We need the part that closes each end of a robot's floor track. Heights are from the floor, widths from the track's centre line.

It stands against the ends of two 80 mm square beams, centred at ±80 and reaching from 10 to 90 high. Each beam end offers two M6 threads, at heights 24.8 and 74.8. Two steel blocks, 60 wide, 38 high and 20 thick, sit on its inner face at ±91 with their tops at 164.5. They hold the rail covers and the end buffers. The covers reach out to ±128 and up to 166, and their open ends must be closed.

If the carriage overruns, each buffer pushes outward with about 1.5 kN at height 142.5. Stay within ±160, because a cable chain lies beyond, and clear of the floor. Indoor use with chips and dust; 400 a year.

The plate has to close two covers and hold two buffers well above its screws. I make it 270 wide, 7 mm past the covers on each side, and run it from 10 to 168 high. That shows a 2 mm edge above the covers and keeps it off the floor.

The buffer load sets the thickness. From buffer to upper screws the lever is 142.5 − 74.8 = 67.7 mm, so 1.5 kN gives 102 N m. Even if only a 60 mm strip works, less its hole, 8 mm of plate sees 102,000/(52.5 × 64/6) = 180 MPa. S235 yields at 235.

A flat outline with four holes is laser work, with nothing to bend. The holes are 7.5 mm for M6, because the threads sit in a welded frame and will not be exactly in place. The blocks are welded on before painting. Corners get a 2 mm radius.

The model, in CadQuery:

```python
"""End plate, drawn lying flat: x is the width from the track's centre line, y the height from the floor, z the thickness."""

import cadquery as cq

FOOT_T = 10
BEAM = 80
BEAM_WALL = 4
BEAM_X = 80
CAP = BEAM - 2 * BEAM_WALL - 0.4
CAP_HOLES = [(0, -25), (0, 25)]
CAP_Z = FOOT_T + BEAM_WALL + CAP / 2  # middle of the cap that holds a beam's threads; the cap rests on the tube's floor while it is welded in
END_W, END_TOP, END_T = 270, 168, 8
WIDE_HOLE = 7.5  # for an M6 screw into a welded frame
END_HOLES = [(x, CAP_Z + v) for x in (-BEAM_X, BEAM_X) for _, v in CAP_HOLES]

plate = (
    cq.Workplane("XY", origin=(0, FOOT_T, 0))
    .box(END_W, END_TOP - FOOT_T, END_T, centered=(True, False, False))
    .edges("|Z")
    .fillet(2)
    .faces(">Z")
    .workplane(origin=(0, 0, 0))
    .pushPoints(END_HOLES)
    .hole(WIDE_HOLE)
)

result = plate
```
